The ring gear on a robot's hollow roll shaft meshes with a hypoid pinion, and its distance along the shaft decides the backlash. Castings and bearings vary, so the fitter sets that distance at assembly with this part.

Datum: the shaft's axis.
- The gear's flat back is 108 mm across. The gear is centred on a 50 mm spigot of the shaft.
- Six M5 screws on a 64 mm circle pull the gear on to the shaft's 77 mm seat.
- Round the seat lies a spacer, 80.3 mm inside and 89 mm outside, 0.1 mm proud of it. The same screws must clamp this spacer, as it holds a bearing's inner ring.
- Distance to fill: 0.3 to 0.7 mm, 0.5 mm nominal.
- Torque: 60 N m at peak, in grease.
- One is fitted in each of 400 robots a year.

The gear's place depends on thickness alone, so this is a flat ring of steel shim stock, kept in thicknesses from 0.3 to 0.7 mm; the nominal one is 0.5 mm. Rolled stock has an even thickness without grinding, and a laser cuts every thickness to one outline.

The outside is 89 mm, the same as the spacer's. A shim as small as the 77 mm seat would hold the gear's back off the spacer, and the bearing ring would be left loose. At 89 mm the screws' force goes through gear, shim and spacer into the ring.

The bore is 50.4 mm, 0.2 mm clear of the spigot all round: the spigot centres the gear, and the shim needn't. Six 5.5 mm holes pass the M5 screws and leave 4 mm of metal to the bore.

CAD program (FreeCAD, mm):

```python
"""Roll gear shim. Sets the backlash"""

import math
import FreeCAD as App
import Part
from FreeCAD import Vector


def polar(radius, angle, about=(0, 0)):
    return about[0] + radius * math.cos(math.radians(angle)), about[1] + radius * math.sin(math.radians(angle))


def circle_of(diameter, count, first=0, about=(0, 0)):
    return [polar(diameter / 2, first + 360 * k / count, about) for k in range(count)]


O = (0, 0)
CLEAR = {2.5: 2.9, 3: 3.4, 4: 4.5, 5: 5.5, 6: 6.6, 8: 9, 10: 11, 12: 13.5, 16: 18}
SHIM = 0.5  # nominal; shims of 0.3 to 0.7 are picked at assembly for a hypoid set's mounting distance, backlash and preload
ROLL_GEAR_BORE = 50
ROLL_GEAR_SCREWS = circle_of(64, 6)

thickness = SHIM


def disc(diameter, centre=O):
    return Part.makeCylinder(diameter / 2, thickness, Vector(centre[0], centre[1], 0))


piece = disc(89).cut([disc(ROLL_GEAR_BORE + 0.4)] + [disc(CLEAR[5], c) for c in ROLL_GEAR_SCREWS])

result = piece
Part.show(result)
```
